- The turning half of a set-up swivel that tilts a marking head by 90 degrees and clamps it. Datum: the swivel's axis.
- Fixed half: a flat face with a central recess, 60 mm across and 5 mm deep. Two curved slots at 71.5 mm radius lie opposite each other.
- Two M6 clamp screws come through those slots from behind and reach 9.4 mm past the face. With the head upright they stand at 135 and 315 degrees, counted anticlockwise from the right as seen from the head's side.
- Head: a 10 mm aluminium plate with four M6 threads on a rectangle 72 mm wide and 60 mm high. It is fixed to this part first.
- Nothing may protrude from the sliding face except what centres it.
- Must hold 16 N m against shaking by an air hammer.
- 150 a year.

Friction does the holding, so the clamp screws belong far out. At 71.5 mm radius, two M6 screws with about 8 kN each and a friction of 0.15 hold some 170 N m, against 16 N m needed. A diameter of 155 mm leaves 3 mm of metal outside their threads.

A spigot 59.88 mm across and 4 mm high centres the disc in the 60 mm recess. It stays 1 mm clear of the bottom, so the faces meet and not the spigot.

The four screws to the head go in from the sliding face. Their heads are sunk 9 mm, 3 mm below the surface, and 7 mm of the 16 mm disc remains beneath them. An M6 × 16 screw then has 9 mm of thread in the head's plate.

Turning 6061 gives a flat face and a concentric spigot. The holes follow on the mill, and black anodising protects the sliding face.

The model, in CadQuery:

```python
"""Swivel disc."""

import cadquery as cq

CLEAR = {3: 3.4, 4: 4.5, 5: 5.5, 6: 6.6, 8: 9, 10: 11}
SINK = {3: 6.5, 4: 8, 5: 9.5, 6: 11, 8: 14}
LEAD_IN = 0.5
SPIGOT_PLAY = 0.06
DISC_D = 155
DISC_T = 16
DISC_SPIGOT = 60
SPIGOT_H = 4
DISC_HOLES = (72, 60)
DISC_SINK = 9
SWIVEL_R = 71.5
SWIVEL_START = 45
SWIVEL_RANGE = 90

spigot_d = DISC_SPIGOT - 2 * SPIGOT_PLAY
spigot = (
    cq.Workplane("XY")
    .circle(spigot_d / 2)
    .extrude(-SPIGOT_H)
    .faces("<Z")
    .edges()
    .chamfer(LEAD_IN)
)

top = cq.Workplane("XY", origin=(0, 0, DISC_T))
underside = cq.Workplane("XY").workplane(invert=True)

disc = (
    cq.Workplane("XY")
    .circle(DISC_D / 2)
    .extrude(DISC_T)
    .edges("%CIRCLE")
    .chamfer(LEAD_IN)
    .union(spigot)
    .copyWorkplane(underside)
    .rarray(*DISC_HOLES, 2, 2)
    .cboreHole(CLEAR[6], SINK[6], DISC_SINK)
    .copyWorkplane(top)
    .polarArray(SWIVEL_R, SWIVEL_START + SWIVEL_RANGE, 360, 2)
    .hole(6)
)

result = disc
```
